The rear bumper of a rental buggy is a loop of 7.94 mm steel tube with a 1.2 mm wall. Its two level bars run one above the other, 39 mm apart between centres, and they need upright struts at the middle and 53 mm to each side, so that a knock doesn't squeeze them together. The stays behind the bumper bend at about 300 N, so no strut sees more than that. The struts are welded in and painted with the loop, and mustn't stand out beyond the bars. With three per bumper, 1,800 a year are needed.

I saw the struts from the loop's own tube, 7.94 mm with a 1.2 mm wall in S235. They can't stand out beyond the bars, the welder keeps one setting, and no second stock is bought. The section is 25 mm², so 300 N gives 12 MPa; strength doesn't decide here.

The length is the clear gap between the bars: 39 less one tube diameter, 31.06 mm. The ends are cut square, which is the cheapest cut. A square end meets a round bar only along a line, and the gap grows to nearly 4 mm at the strut's flanks. The weld has to fill that. Notched ends would fit better but need another operation on 1,800 pieces, and the low load doesn't call for it.

CAD program (build123d, mm):

```python
"""Bumper strut."""

import math
from build123d import *

def rounded_path(points, radii, closed):
    """The straights and arcs through these corners."""
    edges, spans = [], []
    for k, (p, r) in enumerate(zip(points, radii)):
        if not r or not closed and k in (0, len(points) - 1):
            spans.append((p, None, p))
            continue
        a, b = (points[k - 1] - p).normalized(), (points[(k + 1) % len(points)] - p).normalized()
        half = math.radians(a.get_angle(b)) / 2
        spans.append((p + a * (r / math.tan(half)), p + (a + b).normalized() * (r / math.sin(half) - r), p + b * (r / math.tan(half))))
    for k, (start, middle, end) in enumerate(spans):
        if middle is not None:
            edges.append(Edge.make_three_point_arc(start, middle, end))
        following = spans[(k + 1) % len(spans)][0]
        if (closed or k < len(spans) - 1) and (following - end).length > 1e-6:
            edges.append(Edge.make_line(end, following))
    return Wire(edges)


def outline(corners, radius=0):
    """A sketch through corners (a, b) or (a, b, radius)."""
    return Face(rounded_path([Vector(*c[:2]) for c in corners], [c[2] if len(c) > 2 else radius for c in corners], True))


def spun(profile, place=Location(), mode=Mode.ADD):
    """Revolves a profile (radius, z) about the place's z axis."""
    return revolve(place * (Plane.XZ.location * outline(profile)), Axis.Z.located(place), mode=mode)


def stepped(start, *steps, bore=0):
    """A turned profile from z = start through steps (diameter, z at its end)."""
    corners = [(bore / 2, start)]
    for d, end in steps:
        corners += [(d / 2, start), (d / 2, end)]
        start = end
    return corners + [(bore / 2, start)]


TUBE_D = 7.938
TUBE_WALL = 1.2
BUMPER_TOP = 190
BUMPER_LOW = 151
profile = stepped(0, (TUBE_D, BUMPER_TOP - BUMPER_LOW - TUBE_D), bore=TUBE_D - 2 * TUBE_WALL)

with BuildPart() as piece:
    spun(profile)

result = piece.part
```
